A housing for the operator's controls hangs on the side of a wrapper's mast, in a dry warehouse.

Datum: x outward from the mast's side, y rearward from its front face, z up from the lower fixings.

- Mast: M6 threads at y 40 and 100, z 0 and 265. It offers a flat face only behind y 20.
- Cables come through a grommet, 44 mm across, at y 48, z 308.
- Front panel: 240 x 395 x 2 mm, y -120 to 120, z -35 to 360, with four M4 screws 180 x 371 mm apart. Its switches reach 45 mm behind it.
- Circuit board: 180 x 110 mm, centred at y 0, z 180, on six 10 mm standoffs spaced 85 x 100 mm.
- A carriage passes at y 223; hands need 100 mm there.
- Someone may hit the stop button, at y -45, with 200 N.
- 300 a year.

The panel sets width and height, so depth and folding are what I can choose. The box is a tray of 2 mm steel from one blank, 108 mm deep. Behind the 45 mm switches, 61 mm remain for the board and for cables to bend.

Lips of 20 mm run along top and bottom only. They hold four M4 clinch nuts for the panel and leave the full width open for hands. The nuts are pressed in before the lips are folded.

The rear side ends at y 120, 103 mm from the carriage, so half of the box stands forward of the mast. A blow on the stop button then levers it about the mast's edge: 200 N x 65 mm / 80 mm = 163 N on the rear pair of screws, which is little for M6.

A 48 mm hole clears the grommet, and six 4.2 mm holes take the press-in standoffs.

The part in CadQuery (millimetres):

```python
"""Control box. The brief's datum lies at x 75, y 620, z 1335 here; the axes point the same ways."""

import cadquery as cq

SKIN = 2
BEND_R = {SKIN: 2}  # inside radius by thickness
CLEAR = {3: 3.4, 4: 4.5, 5: 5.5, 6: 6.6, 8: 9, 10: 11, 12: 13.5}  # clearance holes
CLINCH = {4: (5.4, 7.9, 2), 6: (8.7, 11, 4)}  # self-clinching nuts: hole, body and its height
MAST_X = 75
HOSE_Z = 1643
CABLE_Y = 668
HARNESS_D = 40
BOX_Y0, BOX_Y1, BOX_Z0, BOX_Z1, BOX_DEPTH, BOX_LIP = 500, 740, 1300, 1695, 108, 20  # the carriage passes over 100 behind it, a hand's room by ISO 13854
BOX_Y, PANEL_X = (BOX_Y0 + BOX_Y1) / 2, MAST_X + BOX_DEPTH
BOX_SCREWS = [(y, z) for y in (660, 720) for z in (1335, 1600)]
PANEL_SCREWS = [(y, z) for y in (BOX_Y0 + 30, BOX_Y1 - 30) for z in (BOX_Z0 + 12, BOX_Z1 - 12)]
BOARD_SIZE = (180, 110)
BOARD_Z = 1515
BOARD_HOLES = [(sx * (BOARD_SIZE[0] / 2 - 5), sy * (BOARD_SIZE[1] / 2 - 5)) for sx in (-1, 0, 1) for sy in (-1, 1)]


def block(xs, ys, zs):
    """The box between these limits."""
    size = [b - a for a, b in (xs, ys, zs)]
    return cq.Workplane("XY", origin=(xs[0], ys[0], zs[0])).box(*size, centered=False)


def holes(x, points, d, depth):
    """Drills for holes at (y, z) points, from x along the x axis."""
    return cq.Workplane("YZ", origin=(x, 0, 0)).pushPoints(points).circle(d / 2).extrude(depth)


def board_posts():
    return [(BOX_Y + y, BOARD_Z + z) for y, z in BOARD_HOLES]


bend, y0, y1, z0, z1 = SKIN + BEND_R[SKIN], BOX_Y0, BOX_Y1, BOX_Z0, BOX_Z1

# back, top and bottom, with the lips that carry the panel
width = (y0 + bend, y1 - bend)
wrap = (
    block((MAST_X, PANEL_X), width, (z0, z1))
    .edges("|Y").fillet(bend)
    .cut(block((MAST_X + SKIN, PANEL_X - SKIN), width, (z0 + SKIN, z1 - SKIN)).edges("|Y").fillet(BEND_R[SKIN]))
    .cut(block((PANEL_X - SKIN, PANEL_X), width, (z0 + BOX_LIP, z1 - BOX_LIP)))
)

# back and sides
height = (z0 + bend, z1 - bend)
sides = (
    block((MAST_X, PANEL_X), (y0, y1), height)
    .edges("|Z and <X").fillet(bend)
    .cut(block((MAST_X + SKIN, PANEL_X), (y0 + SKIN, y1 - SKIN), height).edges("|Z and <X").fillet(BEND_R[SKIN]))
)

box = wrap.union(sides)
for y in (y0, y1 - SKIN):  # the sides reach past the corners
    box = box.union(block((MAST_X + bend + SKIN, PANEL_X), (y, y + SKIN), (z0, z1)))

box = (
    box.cut(holes(MAST_X, BOX_SCREWS, CLEAR[6], SKIN))
    .cut(holes(MAST_X, [(CABLE_Y, HOSE_Z)], HARNESS_D + 8, SKIN))
    .cut(holes(MAST_X, board_posts(), 4.2, SKIN))
    .cut(holes(PANEL_X, PANEL_SCREWS, CLINCH[4][0], -SKIN))
)

result = box
```
